Design the shaft that brings a worm gearbox's torque out to a chain sprocket on a pipe crawler. Measure along it from the inner face of the side plate, outward positive.

- Ball bearing 20 x 32 x 7 from -71 to -64.
- Clutch rotor, bore 20, from -64 to -29, driven by a 6 mm parallel key 32 long. It must be held endways.
- Worm wheel, bore 30, from -43 to -29.2. It turns freely on the rotor's hub while the clutch is open, and the shaft must keep it from sliding outward.
- Ball bearing 20 x 42 x 12 from -23 to -11.
- Sleeve for the shaft seal, bore 20, from -11 to 9, pushed on by hand. A recess in its inner end, 22.4 across and 2 deep, holds an O-ring 20 x 1.5 that seals on the shaft from -11 to -9.
- Sprocket, bore 20, from 9 to 27, on a 6 mm key 18 long. A washer and an M6 screw hold it.

Peak torque is 39 N m at 17.5 rpm. The chain pulls with 1.7 kN at 18.5. The outer end stands in dirty water. Yearly need: 80.

Everything threads on from the two ends, so the shaft needs one collar between them. It is 34 across and 3 thick, at -29: the rotor stops against it from inside, and it overlaps the worm wheel's bore of 30, so that the wheel stays on the hub. A step of 25 beside it stops the outer bearing's inner ring at -23.

The chain bends the shaft most at the outer bearing: 1.7 kN x 35.5 mm = 60 N m, or 77 MPa on 20 mm. So 20 mm is enough.

The material is stainless 420, since the end gets wet. It is turned in two set-ups, its keyways are milled, then it is hardened and the seats ground. Bearing seats are 20.01 for a press fit. From -10 outward the shaft is 19.96, so that sleeve and sprocket go on by hand.

Both keyways are 3.5 deep. The outer one runs out at the end. The shaft stops at 26.5, half a millimetre short of the sprocket's face, so the washer clamps the sprocket and not the shaft.

The model, in build123d:

```python
"""Output shaft."""

import math
from build123d import *

FRAME_Y = 76
CHAIN_Y = 94.5
SPROCKET_L = 19
PINION_L = 18
SPROCKET_Y = CHAIN_Y - SPROCKET_L / 2
WHEEL_ROOM_DEPTH = 64
PITCH = {2: 0.4, 2.5: 0.45, 3: 0.5, 4: 0.7, 5: 0.8, 6: 1, 8: 1.25, 10: 1.5, 12: 1.75}  # ISO metric coarse
TAP_DRILL = {2: 1.6, 2.5: 2.05, 3: 2.5, 4: 3.3, 5: 4.2, 6: 5, 8: 6.8, 10: 8.5, 12: 10.2}
BEARINGS = {6004: (20, 42, 12), 6003: (17, 35, 10), 6002: (15, 32, 9), 6804: (20, 32, 7), 6200: (10, 30, 9), 708: (8, 22, 7), 6800: (10, 19, 5), 6805: (25, 37, 7)}
SLIP = 0.04  # off a shaft or spigot that is pushed in by hand
TIGHT = 0.01  # of a seat that grips a bearing: k6 on shafts, M7 in bores
KEY_W = 6
OUT_KEY = (6, 27, 3.5)
CLUTCH_KEY = (6, 32, 3.5)


def broken(corners):
    """(r, z) points of a turned section from its corners (diameter, z) or (diameter, z, chamfer)."""
    plain, points = [(c[0] / 2, c[1]) for c in corners], []
    for k, corner in enumerate(corners):
        if len(corner) < 3:
            points.append(plain[k])
            continue
        for other in (plain[k - 1], plain[(k + 1) % len(plain)]):
            share = corner[2] / math.dist(plain[k], other)
            points.append(tuple(a + (b - a) * share for a, b in zip(plain[k], other)))
    return points


def half_section(corners):
    with BuildSketch(Plane.XZ) as section:
        Polygon(*broken(corners), align=None)
    return section.sketch


def blind_thread(m, z, depth, way=1):
    """Corners of a tapped hole on the axis, from its mouth at z down to the axis; way is the side it opens to."""
    floor = z - way * (depth + 3 * PITCH[m])
    return [(m, z), (m, z - way * depth), (TAP_DRILL[m], z - way * depth), (TAP_DRILL[m], floor), (0, floor - way * 0.3 * TAP_DRILL[m])]


def facing(point, way, across=None):
    """A place whose z points along way."""
    return Location(Plane(origin=point, z_dir=way, x_dir=across))


def keyway(width, length, depth):
    """DIN 6885 seat in a shaft, along the x of its place."""
    with BuildSketch() as slot:
        SlotOverall(length, width)
    add(Solid.extrude(slot.face(), (0, 0, -depth)), mode=Mode.SUBTRACT)


OUT_END, OUT_START, COLLAR_AT = SPROCKET_Y + PINION_L - FRAME_Y, -WHEEL_ROOM_DEPTH - BEARINGS[6804][2], -29
OUT_KEY_AT, CLUTCH_KEY_AT = OUT_END - PINION_L - KEY_W / 2 + OUT_KEY[1] / 2, (COLLAR_AT - WHEEL_ROOM_DEPTH) / 2  # the sprocket's keyway runs out at the end
OUTPUT_SHAFT = [(0, OUT_START), (20 + TIGHT, OUT_START, 0.6), (20 + TIGHT, COLLAR_AT), (34, COLLAR_AT, 0.3), (34, -26, 0.5), (25, -26), (25, -23, 0.3),
                (20 + TIGHT, -23), (20 + TIGHT, -11), (20 - SLIP, -10), (20 - SLIP, OUT_END - 0.5, 0.8), *blind_thread(6, OUT_END - 0.5, 14)]

with BuildPart() as shaft:
    revolve(half_section(OUTPUT_SHAFT), Axis.Z)
    for at, key in ((OUT_KEY_AT, OUT_KEY), (CLUTCH_KEY_AT, CLUTCH_KEY)):
        with Locations(facing((10 + TIGHT, 0, at), (1, 0, 0), (0, 0, 1))):
            keyway(*key)

result = shaft.part
```
